- Job: strengthen the joint between a touch screen's sheet-metal case and the post that carries it.
- Post: round tube, 50 mm outside, 2 mm wall. It enters the case's back squarely, through a 50.2 mm hole.
- Case: the back is 2 mm thick, and its lower edge runs 40 mm from the post's axis. That edge is folded with an outside radius of 4.5 mm, so the flat ends 35.5 mm from the axis. Two ribs inside the case also tie the back to the post.
- Load: a push of 100 N at the top of the screen, 250 mm from the post's axis, which is 25 Nm on the joint.
- The joint is permanent and in sight. It is wiped daily and must not hold flour.
- Both neighbours are stainless steel 304. The yearly need is 30.

Leaving the ribs' help aside, a 2 mm back welded straight to the post would take the 25 Nm on a 50 mm circle: 25,000 / (π x 25²) = 13 N per mm of weld. A ring round the post moves that load out to a larger circle. At 76 mm it falls to 25,000 / (π x 38²) = 5.5 N/mm.

A larger ring has no room, since 38 mm of radius already comes within 2 mm of the case's lower edge. It even reaches 2.5 mm past the flat, over the fold, where a gap of up to 0.8 mm opens between ring and case. Along these 28 mm of the rim the weld needs filler rod to close it.

The ring is 4 mm thick, twice the back, so it passes the load outward without dishing. It is laser cut from stainless 304, like its neighbours, and tumbled to take off the burrs. Its 50.2 mm hole slips over the post with just enough play to weld, and the welds close the joints against flour.

CAD program (CadQuery, mm):

```python
"""Rosette."""

import cadquery as cq

WELD_PLAY = 0.2  # of a hole round the tube or pin that is welded into it
POST_D = 50
ROSETTE_D, ROSETTE_T = 76, 4

ring = (
    cq.Workplane("XY")
    .circle(ROSETTE_D / 2)
    .circle((POST_D + WELD_PLAY) / 2)
    .extrude(ROSETTE_T)
)

result = ring
```
